The first gear of a toy's drive sits on the motor's shaft and turns a crown wheel at right angles to it.

Requirements:
- Shaft: 2 mm steel, ending in a straight knurl 4 mm long and 2.1 mm over its ridges. The gear is pressed on by hand press, flush with the shaft's end. The motor's boss starts 7.4 mm from that end.
- Crown wheel: 24 teeth, module 0.5, acetal. Its axis crosses the motor's line 4 mm beyond the shaft's end. Its teeth lie between 5.8 and 6.9 mm from its own axis, and their tips come within 1.68 mm of the motor's axis.
- Ratio 3:1.
- Up to 9,400 rpm; 3.5 mN m when the motor stalls. It must never slip on the shaft, even after years in damp rooms.
- 200,000 a year.

A ratio of 3:1 against 24 teeth means 8 teeth, which is few. At module 0.5 the pitch diameter is only 4 mm, and standard teeth would be badly undercut. I shift the profile outward by 0.45 module, which thickens the roots and puts the root circle at 3.2 mm. That clears the crown's tips by 0.08 mm.

The bore is 1.96 mm, so just 0.6 mm of plastic is left under each tooth space. The knurl's ridges stand 0.14 mm over that bore and bite in. This strain calls for a tough material, so I take PA6. The keyed ridges carry the torque even if damp swells the bore. It also runs well on an acetal wheel.

The gear is 5 mm long. It covers the whole knurl and spans the crown's teeth, and stays 2.4 mm off the motor's boss. A lead-in at the motor end starts it straight. It is injection moulded, with teeth and bore along the pull.

The part in build123d (millimetres):

```python
"""Motor pinion. Pressed on against a flat anvil, until it is flush with the shaft's end."""

import math
from build123d import *

LEAD = 0.4  # lead-in at the mouth of a bore or socket
PINION_PRESS = 0.04
MODULE = 0.5
BACKLASH = 0.06
MOTOR_TEETH = 8
PINION_LONG = 5
MOTOR_SHAFT = 2


def tan(degrees):
    return math.tan(math.radians(degrees))


def polar(r, degrees):
    return r * math.cos(math.radians(degrees)), r * math.sin(math.radians(degrees))


def turned(profile, at=Plane.XY):
    """A solid of revolution about the plane's z from (radius, height) points."""
    return Solid.revolve(Face(Wire.make_polygon([(r, 0, h) for r, h in profile])), 360, Axis.Z).moved(at.location)


def bore(d, low, high, leads=(LEAD, LEAD)):
    """A hole along z with a lead-in at its lower and upper end."""
    ends = [[(d / 2 + lead, end), (d / 2, end + way * lead)] if lead else [(d / 2, end)] for lead, end, way in zip(leads, (low, high), (1, -1))]
    return turned([(0, low), *ends[0], *ends[1][::-1], (0, high)])


def spur(teeth, shift, phase=0.0):
    """Involute teeth of 20 degrees, as arcs; phase in pitches."""
    pitch = MODULE * teeth / 2
    base, root, tip = pitch * math.cos(math.radians(20)), pitch + MODULE * (shift - 1.25), pitch + MODULE * min(1 + shift, 1.2)
    involute = lambda r: math.sqrt(max((r / base) ** 2 - 1, 0)) - math.acos(min(base / r, 1))
    half = lambda r: math.degrees((MODULE * (math.pi / 2 + 2 * shift * tan(20)) - BACKLASH) / (2 * pitch) + involute(pitch) - involute(r))
    start, step, edges = max(root, base), 360 / teeth, []
    for k in range(teeth):
        mid = (k + phase) * step
        for way in (-1, 1):
            edges.append(Edge.make_three_point_arc(*[polar(r, mid + way * half(r)) for r in (start, (2 * start + tip) / 3, tip)]))
            if root < start:
                edges.append(Edge.make_line(polar(root, mid + way * half(start)), polar(start, mid + way * half(start))))
        edges.append(Edge.make_line(polar(tip, mid - half(tip)), polar(tip, mid + half(tip))))
        edges.append(Edge.make_line(polar(root, mid + half(start)), polar(root, mid + step - half(start))))
    return Face(Wire(edges))


with BuildPart() as pinion:
    extrude(spur(MOTOR_TEETH, 0.45), PINION_LONG, dir=(0, 0, 1))
    add(bore(MOTOR_SHAFT - PINION_PRESS, 0, PINION_LONG, (0, 0.3)), mode=Mode.SUBTRACT)

result = pinion.part
```
